Your part is the upper member of an arm that holds a lift motor out from an aircraft's cockpit frame. Measure from the axis of the frame's 50 mm upright sleeve, along the level centre line of your part.

- Root: it slides over a plug 32.1 mm wide and 76.1 mm high, flat below and half-round on top, which ends at 135 mm. Two close M6 bolts cross it at 58 and 115 mm.
- Tip: it ends on a block at 967 mm, whose face has a flat 42 mm wide.
- A 35 mm strut rises at 17.6° to the underside, beside the block.
- A cable with a 10 mm plug runs through, from 27 mm below the centre line to 3 mm above it.
- Full thrust and the motor's peak torque give 2,400 N of compression, 130 N m of vertical bending at the tip and 76 N m sideways. Allow as much again for hard landings.

It stands in propeller wash and rain. No heat treatment follows assembly. We need 400 a year.

An own extrusion in 6061-T6 suits 400 a year: one die gives the section, and each piece is only sawn to 933 mm and drilled.

The section is 36 mm wide and 80 mm high with a 1.6 mm wall. It leaves 0.35 mm of play round the root plug, and its width lies within the block's 42 mm flat, so there is room for a weld at each side. The half-round top offers the propeller's wash less to push on than a flat one. The flat underside gives the strut a straight seat.

At the tip I add 7 MPa of compression, 22 of vertical bending and 18 sideways: 47 MPa. Doubled for landing that is 94, under the 110 at which the alloy yields as welded.

The beam starts 34 mm from the datum, so it stays 9 mm clear of the sleeve. The bolt holes are 6.1 mm, close on the M6 shanks, and are drilled after welding so that they line up. The hollow is the cable duct.

The part in CadQuery (millimetres):

```python
"""Side beam. Its x runs outward from its root end, 34 mm from the sleeve's axis; z is up from the centre line."""

import cadquery as cq

SIDE_REACH, END_REACH = 1612, 2320
SIX = range(6)
ENDS = (0, 3)
SIDE_NODE = 472
END_NODE = 1280
BEAM_W, BEAM_H, BEAM_WALL, BEAM_CORNER, BEAM_START = 36, 80, 1.6, 2, 34
ROOT_BOLTS = (58, 115)
ROOT_HOLE = 6.1
BLOCK_L = 70
BRACKET_BACK = -82
MOUNT_GAP = 19
STRAP_T = 2
REACH = [END_REACH if k in ENDS else SIDE_REACH for k in SIX]
NODES = [END_NODE if k in ENDS else SIDE_NODE for k in SIX]
STRAP_X = BRACKET_BACK - STRAP_T
HANGER_X = STRAP_X - MOUNT_GAP
BLOCK_X = HANGER_X - BLOCK_L / 2


def beam_length(k):
    return REACH[k] + BLOCK_X - BLOCK_L / 2 - NODES[k] - BEAM_START


def beam_section(inset, wall):
    """Round on top and flat below; inset from the beam's outside."""
    section = cq.Workplane("YZ")
    for i in (inset, inset + wall):
        half, low, crown, corner = BEAM_W / 2 - i, i - BEAM_H / 2, (BEAM_H - BEAM_W) / 2, max(BEAM_CORNER - i, 1)
        section = (
            section.moveTo(-half, crown)
            .lineTo(-half, low + corner)
            .tangentArcPoint((corner, -corner))
            .lineTo(half - corner, low)
            .tangentArcPoint((corner, corner))
            .lineTo(half, crown)
            .threePointArc((0, crown + half), (-half, crown))
            .close()
        )
    return section


k = 1

root_holes = (
    cq.Workplane("XZ")
    .pushPoints([(x - BEAM_START, 0) for x in ROOT_BOLTS])
    .circle(ROOT_HOLE / 2)
    .extrude(BEAM_W, both=True)
)

result = beam_section(0, BEAM_WALL).extrude(beam_length(k)).cut(root_holes)
```
